The user holds this part to scrub while cleaning liquid runs through it to the bristles. With its rear face as datum, it takes a brass hose fitting on the axis: an 8 x 1.5 mm O-ring sits in a relief 8 mm across over the first 2 mm, followed by a G1/8 male thread to 8 mm deep. At the front it enters an ABS ferrule and is bonded there. That socket is 22.1 mm across at its mouth, 21.8 mm at its floor and 12.3 mm deep, with an outside of 24.9 mm. The bristles' tips lie 89 mm beyond the socket's mouth and may be pushed sideways with 20 N. Flow is 3.5 L/min of water-based cleaner at 35 °C, through a clear bore of at least 5 mm. The shop's moulds can unscrew a threaded core only along their opening direction. Output is 20,000 a year.

Bonding to an ABS ferrule makes ABS the obvious choice, since both then take a solvent weld. The nose is 12 mm long and tapers from 22 mm, leaving 0.05 mm all round for the solvent.

The outside steps up twice behind the grip, which swells from 20.6 to 25.6 mm over 88 mm. If the hand holds the grip's rear end, 20 N at the tips acts on a 174 mm lever. That is 3.5 N m on a section of 20.6 over 15 mm, or 5.6 MPa.

The bore widens in steps from 6 mm just beyond the thread to 18.6 mm at the nose, so a long core pin draws out forwards and the liquid is never throttled. The G1/8 thread lies on the same axis, where its core can unscrew. Two notches in the nose stop the moulding turning with it. At the rear face, a plain 10.4 mm mouth squeezes the O-ring by 20%.

The part in CadQuery (millimetres):

```python
"""Handle."""

from math import radians, tan
import cadquery as cq

DRAFT = 0.6
LEAN = tan(radians(DRAFT))
BARB_BORE = 6
TAIL_L = 8
TAIL_RELIEF, TAIL_SEAT_R = (4, 2), 5.2  # radius and width of the relief, where an 8 x 1.5 O-ring seals in the handle's plain mouth
G18_D = 9.73
G18_DEPTH = TAIL_L + 1.2
HANDLE_STEPS, HANDLE_L, HANDLE_R = (18.5, 37), 125, 12.8
NOSE_R = 11
NOSE_L = 12


def make_handle():
    (a, b), end, seat = HANDLE_STEPS, HANDLE_L + NOSE_L, TAIL_RELIEF[1]
    handle = (
        cq.Workplane("XZ")
        .polyline([(TAIL_SEAT_R + 0.25, 0), (6.3, 0), (6.6, 0.4), (7.4, a), (8.3, a), (8.7, a + 0.4), (8.9, b), (9.9, b), (10.3, b + 0.4)])
        .threePointArc((11.85, 81), (HANDLE_R, HANDLE_L))
        .polyline([(NOSE_R, HANDLE_L), (NOSE_R - NOSE_L * LEAN, end), (9.3, end),
                   (8.3, 81), (7.5, b + 2.5), (6.3, b), (6.1, a + 2.5), (4.6, a), (4.2, G18_DEPTH + 2.5), (BARB_BORE / 2 + 0.05, G18_DEPTH + 1.5), (BARB_BORE / 2, G18_DEPTH),
                   (G18_D / 2, G18_DEPTH), (G18_D / 2, seat), (TAIL_SEAT_R, seat), (TAIL_SEAT_R, 0.5)], includeCurrent=True)  # bore
        .close()
        .revolve(360, (0, 0, 0), (0, 1, 0))
    )
    notches = cq.Workplane("XY", origin=(0, 0, end)).box(2 * HANDLE_R, 4, 4)
    return handle.cut(notches)  # two notches hold the moulding while the thread's core unscrews


result = make_handle()
```
